Two 4 mm power leads and a 3 mm signal lead leave a drone's arm tube and bend round its hinge as the arm folds by 134 degrees. They need a smooth surface at the arm's mouth.

Datum: the tube's end, on its axis. x runs into the tube and the hinge lies on the -y side.

- Tube bore 27 mm.
- In front of the tube, an aluminium socket has a 22 mm hole out to its face at x = -14 mm. A fixed block stands 1.5 mm beyond that face.
- Hinge axis at x = -12, y = -18 mm, leaning 3.7 degrees from square to the tube, with its top toward +x.
- A 3 mm pin enters from below, parallel to the hinge axis and aimed at x = 6 mm on the tube's axis. Its tip is 11.3 mm from the tube's axis.
- Bend of the leads' centre line: at least 10 mm radius.
- A plug of 15.6 x 8.2 mm must pass through.
- 400 a year.

The leads press only toward the hinge, so only that side needs a curved surface. A full trumpet would close the way to the plug. I print a saddle and a ring in one piece of PA12, since the shape follows both the tube and the leaning hinge.

The saddle's top lies 2 mm from the tube's axis on the hinge side. It rounds off at the mouth with a 10 mm radius, which bends a 4 mm lead at 12 mm to its centre. The curve runs about 0.9 mm past the socket's face, so the leads never touch the aluminium edge, and it stays clear of the block.

The ring is 10 mm long, 26.8 mm outside and 21 mm inside, with 0.1 mm all round for adhesive in the tube. A 3.2 mm hole takes the pin, which sets the saddle's angle. Stood on edge, the plug passes above the saddle: 8.2 mm out from it the bore is still 16.9 mm high.

CAD program (build123d, mm):

```python
"""Harness guide. A saddle that covers the edge of the socket's way on the pivot's side. Its ring lies in the tube, where the tube's pin clocks it.
The origin is on the tube's axis, 7 mm inside the tube's end."""

import math
from build123d import *

BAY_H = 41
CLEAR = {2: 2.2, 2.5: 2.7, 3: 3.2, 4: 4.2}
DOWEL_L = 8
FLARE_R = 10
GUIDE_FLARE_AT = (9, -12)
GUIDE_L = 10
GUIDE_BORE = 21
BUSH_FLANGE_T = 0.5
DIHEDRAL, ARM_START = 3.7, 21
TUBE_BORE = 27
TUBE_FROM = -7
GLUE_GAP = 0.1
SOCKET_CABLE_D = 22
SOCKET_DIMPLE = 0.6
TUBE_PIN_X = -1
BOTTOM = (Align.CENTER, Align.CENTER, Align.MIN)


def sin(a):
    return math.sin(math.radians(a))


def cos(a):
    return math.cos(math.radians(a))


ARM_IN_HINGE = Pos(ARM_START, 0, BAY_H / 2) * Rot(0, -DIHEDRAL, 0)


def rounded(points):
    """A face through corners (x, y) or (x, y, radius)."""
    spots, marks = [Vector(*p[:2]) for p in points], []
    for i, p in enumerate(points):
        here = spots[i]
        a, b = (spots[i - 1] - here).normalized(), (spots[(i + 1) % len(spots)] - here).normalized()
        r, half = p[2] if len(p) > 2 else 0, a.get_angle(b) / 2
        reach = r * cos(half) / sin(half)
        marks.append((here + a * reach, here + (a + b).normalized() * (r / sin(half) - r) if r else None, here + b * reach))
    edges = []
    for i, (start, middle, end) in enumerate(marks):
        if (start - marks[i - 1][2]).length > 1e-6:
            edges.append(Edge.make_line(marks[i - 1][2], start))
        if middle is not None:
            edges.append(Edge.make_three_point_arc(start, middle, end))
    face = Face(Wire(edges))
    return face if face.normal_at().Z > 0 else -face


def prism(plane, points, amount, mode=Mode.ADD, both=False):
    extrude(plane * rounded(points), amount, dir=plane.z_dir, both=both, mode=mode)


TUBE_PIN = Pos(ARM_START + TUBE_PIN_X, 0, BUSH_FLANGE_T + SOCKET_DIMPLE)

square, (x, y), end = ARM_IN_HINGE.inverse(), GUIDE_FLARE_AT, ARM_START + TUBE_FROM + GUIDE_L - 1
with BuildPart() as part:
    prism(Plane(square), [(x - FLARE_R, y - 1), (end, y - 1), (end, y + FLARE_R, 6), (x - FLARE_R, y + FLARE_R, FLARE_R)], BAY_H)
    Cylinder(SOCKET_CABLE_D / 2 - GLUE_GAP, 4 * ARM_START, rotation=(0, 90, 0), mode=Mode.INTERSECT)
    r, tail = TUBE_BORE / 2 - GLUE_GAP, TUBE_FROM + GUIDE_L
    revolve(rounded([(TUBE_FROM, GUIDE_BORE / 2), (tail, GUIDE_BORE / 2), (tail, r - 0.8), (tail - 0.8, r), (TUBE_FROM, r)]), Axis.X)
    with Locations(square * TUBE_PIN):
        Cylinder(CLEAR[3] / 2, DOWEL_L + 1.5, align=BOTTOM, mode=Mode.SUBTRACT)

result = part.part
```
